I need the top half of a jack's pump handle, the part people hold. It fits on a coupling: a 27.7 mm spigot, 66 mm long, above a 33 mm shoulder, with a blind hole 31 mm up from the shoulder for a 5 mm spring pin, driven in from one side. The shoulder is 669 mm from the handle's pivot, and the coupling hangs 74 mm below it.

The hand should be able to work at least 1,100 mm from the pivot. Allow for 450 N across the handle, even at its very end. The same hand also twists the handle to lower the car, often in an oily glove, so it mustn't slip round. A push-in plug for a 28 mm bore closes the top.

Tube and coupling together must pack within 800 mm. Our lathe takes 450 mm at most. Damp garages, 3,000 a year.

A 559 mm tube puts the end of the handle 1,228 mm from the pivot, so a hand 100 mm short of the end still has 1,128 mm of leverage. With the coupling it packs to 633 mm.

That is too long to knurl on our lathe. The grip is therefore part of an extruded section: 48 fine ribs, 0.3 mm high, along the whole tube. They run lengthwise, which is right against slipping in a twist. The piece is then only sawn, drilled and anodised.

The section is 33 mm outside and 28 mm inside, to suit the shoulder, the spigot and the plug. The worst bending is where the spigot ends: 450 N × 493 mm = 222 Nm, on about 1,480 mm³ at the rib roots, or 150 MPa. 6061-T6 carries that. The 5 mm pin hole goes through one wall only, 31 mm from the end, where the spigot supports the tube.

The part in FreeCAD (millimetres):

```python
"""Upper tube."""

import FreeCAD as App
import Part
from FreeCAD import Vector
from math import cos, radians, sin


def polar(at, r, angle):
    return at + Vector(r * cos(radians(angle)), r * sin(radians(angle)), 0)


TUBE_D = 33
UPPER_WALL = 2.5
RIBS = 48
RIB_H = 0.3
JOINT_Z = 665
TAPER_L = 4
HANDLE_L = 1228

UPPER_BORE = TUBE_D - 2 * UPPER_WALL
UPPER_Z = JOINT_Z + TAPER_L
UPPER_PIN_Z = JOINT_Z + 35
SPRING_PIN = 5

base = Vector(0, 0, UPPER_Z)
grip_section = [polar(base, TUBE_D / 2 - RIB_H * (k % 2), 180 * k / RIBS) for k in range(2 * RIBS)]

grip = Part.Face(Part.makePolygon(grip_section + [grip_section[0]])).extrude(Vector(0, 0, HANDLE_L - UPPER_Z))
bore = Part.makeCylinder(UPPER_BORE / 2, HANDLE_L - UPPER_Z, base)
tube = grip.cut(bore)

# the spring pin's hole goes through the wall on the -x side only
pin_hole = Part.makeCylinder(SPRING_PIN / 2, TUBE_D, Vector(0, 0, UPPER_PIN_Z), Vector(-1, 0, 0))

result = tube.cut(pin_hole)
Part.show(result)
```
